A roll straightener's two side walls stand 590 mm apart on a flat deck that falls 10° the way the strip runs, and one of these pieces joins them at each end and holds them down, 240 a year. Take the middle of its outer face at deck level as origin, x inward along the deck and z up, square to it: each wall brings M12 screws at x 13 and 62, z 17.5 and an 8 mm dowel at x 38, z 13, while the deck has M16 screws from below at x 58, y ±230 and an 8 mm dowel at x 58, y 198. A roll turns 39 above the deck, a switch bracket needs two M6 threads on top at x 8, y ±14, mill scale from the strip must be raked out underneath, and fitters need an M16 thread in the outer face to pull the head into line; the strip tugs with about 1 kN.

Flat bar already has the section: 80 x 35 mm bright S355, milled to 590 long, so its ends set the distance between the walls. At 35 mm high it passes 4 mm under the roll.

An arch 360 mm wide and 20 high is milled out of the underside. Scale slides or is raked through it along the deck, and 15 mm of steel remains above, which also takes the two M6 threads. Solid feet 115 mm long are left at each end, where the deck screws and the deck dowel sit.

The M12 threads go 28 mm into each end. Dowel holes are reamed to 7.98 mm, so the dowels stay in this piece when the walls come off.

The puller's M16 hole enters the outer face at y 230, over a foot, and stops 34 mm in, short of the deck screw. The bar is blackened.

CAD program (build123d, mm):

```python
"""Head tie. Its outer face is at x = 2, so x here is 2 more than when measured from that face; z = 0 is the deck."""

from build123d import *

TIGHT = 0.02  # interference of the dowels in their holes
DOWEL_D, DOWEL_L = 8, 40  # locates the walls and the deck
DOWEL_SEAT = DOWEL_D - TIGHT
FRAME_IN = 295
TIE_L, TIE_H, TIE_SCREWS, TIE_BOLT = 80, 35, (15, 64), (60, 230)
TIE_PLUG = (2, TIE_BOLT[1], TIE_H / 2)  # M16 in each tie's outer face, for a puller that shifts the head on the deck; a bolt shuts it
ARCH_W, ARCH_H = 360, 20  # under each tie: scale slides or is raked out along the deck
FRAME_DOWEL = (40, 13)
DECK_DOWEL = (60, 198)
PROBE_SCREWS = [(10, y) for y in (-14, 14)]
CUT = Mode.SUBTRACT
RIGHT = (1, 0, 0)
BACK = (0, 1, 0)
UP = (0, 0, 1)
DOWN = (0, 0, -1)
SIDES = (-1, 1)


def facing(way, x=0, y=0, z=0):
    """A place whose z axis points along way."""
    return Location(Plane((x, y, z), x_dir=BACK if way[0] else RIGHT, z_dir=way))


def block(x0, x1, y0, y1, z0, z1, mode=Mode.ADD):
    with Locations(((x0 + x1) / 2, (y0 + y1) / 2, (z0 + z1) / 2)):
        Box(abs(x1 - x0), abs(y1 - y0), abs(z1 - z0), mode=mode)


def bosses(d, places, way, length, mode=Mode.ADD):
    with Locations(*[facing(way, *p) for p in places]):
        Cylinder(d / 2, length, align=(Align.CENTER, Align.CENTER, Align.MIN), mode=mode)


def drill(d, places, way, depth):
    bosses(d, places, way, depth, CUT)


with BuildPart() as tie:
    block(2, 2 + TIE_L, -FRAME_IN, FRAME_IN, 0, TIE_H)
    block(2, 2 + TIE_L, -ARCH_W / 2, ARCH_W / 2, 0, ARCH_H, CUT)
    for s in SIDES:
        drill(12, [(u, s * FRAME_IN, TIE_H / 2) for u in TIE_SCREWS], (0, -s, 0), 28)
        drill(16, [(TIE_BOLT[0], s * TIE_BOLT[1], 0)], UP, TIE_H)
        drill(DOWEL_SEAT, [(FRAME_DOWEL[0], s * FRAME_IN, FRAME_DOWEL[1])], (0, -s, 0), DOWEL_L / 2 + 2)
    drill(DOWEL_SEAT, [(*DECK_DOWEL, 0)], UP, TIE_H)
    drill(16, [TIE_PLUG], RIGHT, 34)
    drill(6, [(u, y, TIE_H) for u, y in PROBE_SCREWS], DOWN, TIE_H)

result = tie.part
```
